At the rear of a wire bending machine, this upright holds the hardened bush through which wire enters. Take the wire line as datum. The machine bed's top is 200 mm below it, and the bush has a Ø24 seat 20 mm long and a Ø38 collar on the rear. A horizontal bracket with guide pulleys is joined to the rear face; it is 70 mm wide and 20 thick, with its top 20 mm below the wire line. The bracket weighs about 14 kg with its pulleys, centred 0.35 m out, and the wire pulls it sideways with up to 160 N at 0.43 m. A sheet guard stands 4 mm in front. The bush must end up in line with the straightening rollers after the bed is welded. Forty are built each year.

The bush's line matters more than strength here. The bracket's weight bends the plate with 14 x 9.81 x 0.35 = 48 N m. An 80 x 20 mm section has 5,300 mm³, so that is 9 MPa. The sideways pull twists it with 69 N m, about 8 MPa.

I choose 20 mm S235 plate, laser cut and welded upright on the bed. The thickness equals the length of the bush's seat, so with its collar against the rear face the bush ends flush in front. The plate is 80 mm wide, which leaves 5 mm beside the bracket on each side for its weld. The top is a 40 mm radius about the wire line, leaving 28 mm of steel round the Ø24 bore. Welding would shift a finished hole, and a reamer would only follow it. A plate cut at the finished Ø24 would have no steel left to correct. The laser therefore cuts Ø18, as the program draws it, which leaves 3 mm all round, and the hole is bored to Ø24 after welding, on the line of the wire.

CAD program (CadQuery, mm):

```python
"""Inlet plate, drawn lying down: the wire line is the z axis, y points up, and the rear face is at z = 0."""

import cadquery as cq

WIRE_Z = 1120
PLATE = 20
BED_TOP = 920
BED_Y = BED_TOP - WIRE_Z
CUT_BORE = 18  # as the laser cuts it; bored to 24 after welding, on the line of the wire

plate = (
    cq.Workplane("XY")
    .moveTo(-40, BED_Y)
    .lineTo(40, BED_Y)
    .lineTo(40, 0)
    .threePointArc((0, 40), (-40, 0))
    .close()
    .extrude(PLATE)
    .faces(">Z")
    .workplane(origin=(0, 0, PLATE))
    .hole(CUT_BORE)
)

result = plate
```
